A belt drive on the outside of a robot's turret needs a cover that keeps fingers and coolant away. Dealers take it off for repairs. Datum: a 203 mm line on the cheek's flat outer face.

- The drive's parts lie within 92 mm of that line and stand up to 66 mm off the face. Above 47 mm they keep within 85 mm of the line. Two spots are free for posts: 204 mm along the line, 13 mm to one side of it and 27 mm to the other.
- A foam gasket lies in the cheek along an oval, 100.7 to 104.8 mm from the line. It stands 0.5 mm proud.
- The cheek is flat to 106 mm from the line and may be tapped.
- Height: 80 mm at most, to keep the robot narrow.
- People will lean on it. The belt must not be touched when they do.
- Visible part in the maker's turquoise, without painting. IP54.
- 300 a year, over several years.

An oval shell, 106 mm round the line and 76 mm high, follows the gasket. Its 3 mm rim presses on the foam until it meets the cheek. Inside, 69 mm of height under a stiffening sheet leaves 3 mm over the drive.

I mould it in coloured ABS. The shell then comes out with its screw bosses and needs no paint. A thermoformed shell would need bosses glued in. The walls are 3 mm with 1° of draft, and a broad bevel leads to the top.

Five M4 screws stand round the edge, sunk into the bevel. Their seats are 54 mm up, and each stands on a boss that reaches down to the cheek. The screw's force therefore goes straight down and doesn't bend the wall.

The flat top is 162 mm wide and would give way when leaned on. At one end two more screws hold it to posts 65 mm high, which also support it from below. Over the rest of the drive nothing supports it. Under a hand's 200 N, 3 mm of ABS (2300 N/mm²) alone sinks there by about 4 mm if its edges are held rigidly, and by about 6 mm if they hinge, even though it stiffens as it stretches. A plain cover 74 mm high leaves only 3.5 mm, and touches the drive when leaned on. This one is therefore 2 mm higher, and a 2 mm aluminium sheet lies under the whole flat. The sheet reaches 80 mm round the line, has a 12 mm hole for each of the two screws' bosses, and adds 0.28 kg. Double-sided acrylic foam tape, 0.5 mm thick, holds it all over: ABS expands about four times as much as aluminium, and a hard glue would warp the top as it warms. Even if sheet and ABS only bend side by side (57 500 N mm together) and the edges hinge, the top sinks by 0.017 x 200 x 162² / 57 500, about 1.6 mm, of the 3 mm that it has. The top is recessed by 1.5 mm inside its border.

All seven screws pass through the cover inside the gasket's oval. Past bare heads coolant can creep in, and IP54 is missed. Each head therefore sits on a sealing washer of polyamide, 4.1 mm inside, 7.5 mm outside and 0.5 mm thick, which closes that way.

The part in CadQuery (millimetres):

```python
"""Left oval cover."""

import math
import cadquery as cq

CLEARANCE = {3: 3.4, 4: 4.5, 5: 5.5, 6: 6.6, 8: 9}
COUNTERBORE = {3: 6.5, 4: 8, 5: 10, 6: 11, 8: 15}
OVAL_SPAN = 203
OVAL_R = 106
OVAL_WALL_H, OVAL_H, OVAL_TOP_R, OVAL_SEAT, OVAL_RECESS = 57, 76, 81, 54, 1.5  # leaves room for a 2 mm aluminium sheet, taped under the flat
OVAL_SCREWS = [(x, y) for x in (22, 183) for y in (-98, 98)] + [(OVAL_SPAN + 98, 0)]
OVAL_STUDS, OVAL_STUD_H = [(OVAL_SPAN + 1, -13), (OVAL_SPAN + 1, 27)], 65
COVER_WALL, DRAFT = 3, 1


def polar(radius, angle, centre=(0, 0)):
    return (centre[0] + radius * math.cos(math.radians(angle)), centre[1] + radius * math.sin(math.radians(angle)))


def heading(a, b):
    return math.degrees(math.atan2(b[1] - a[1], b[0] - a[0]))


def lean(height):
    return height * math.tan(math.radians(DRAFT))


def layers(a, b, *sections):
    """A solid through slots round the centres a and b at rising heights: (z, radius)."""
    x, y = (a[0] + b[0]) / 2, (a[1] + b[1]) / 2
    wires = [
        cq.Workplane("XY", origin=(x, y, z)).slot2D(math.dist(a, b) + 2 * r, 2 * r, heading(a, b)).val()
        for z, r in sections
    ]
    return cq.Workplane(obj=cq.Solid.makeLoft(wires, True))


def dome(wall=0):
    """A drafted wall and a bevel; with wall, the room inside it."""
    return layers(
        (0, 0),
        (OVAL_SPAN, 0),
        (0, OVAL_R - wall),
        (OVAL_WALL_H - wall / 2, OVAL_R - wall - lean(OVAL_WALL_H)),
        (OVAL_H - wall, OVAL_TOP_R - wall / 2),
    )


def cone(at, r0, z0, r1, z1):
    return cq.Workplane(obj=cq.Solid.makeCone(r0, r1, z1 - z0, cq.Vector(at[0], at[1], z0)))


centres = [(0, 0), (OVAL_SPAN, 0)]
floor = OVAL_H - OVAL_RECESS
r = COUNTERBORE[4] / 2
bore_r = CLEARANCE[4] / 2

skin = dome().cut(layers(*centres, (floor, OVAL_TOP_R - 4), (OVAL_H, OVAL_TOP_R - 2.5)))
room = dome(COVER_WALL).cut(layers(*centres, (floor - COVER_WALL, OVAL_TOP_R + 9), (OVAL_H, OVAL_TOP_R + 9)))
bores = []

# Screws sunk into a cover's bevel: their notches, the bosses round them, and their holes.
for p in OVAL_SCREWS:
    way = heading((min(max(p[0], 0), OVAL_SPAN), 0), p)
    end = polar(16, way, p)
    rise = lean(OVAL_H - OVAL_SEAT)
    skin = skin.cut(layers(p, end, (OVAL_SEAT, r), (OVAL_H + 1, r + rise)))
    room = room.cut(layers(p, end, (OVAL_SEAT - 2, r + 1.8), (OVAL_H + 1, r + 1.8 + rise)))
    room = room.cut(layers(p, end, (0, r - 0.1), (OVAL_SEAT, r + lean(OVAL_SEAT) / 2)))
    bores.append(cone(p, bore_r + lean(OVAL_SEAT) / 2, 0, bore_r, OVAL_SEAT))

# Screws sunk into a cover's face.
seat = OVAL_STUD_H + 3
for p in OVAL_STUDS:
    skin = skin.cut(cone(p, r, seat, r + lean(floor - seat), floor + 1))
    room = room.cut(cone(p, r + 1, OVAL_STUD_H, r + 1.5, floor))
    bores.append(cone(p, bore_r + 0.35, OVAL_STUD_H, bore_r + 0.25, seat))

cover = skin.cut(room)
for bore in bores:
    cover = cover.cut(bore)

result = cover
```
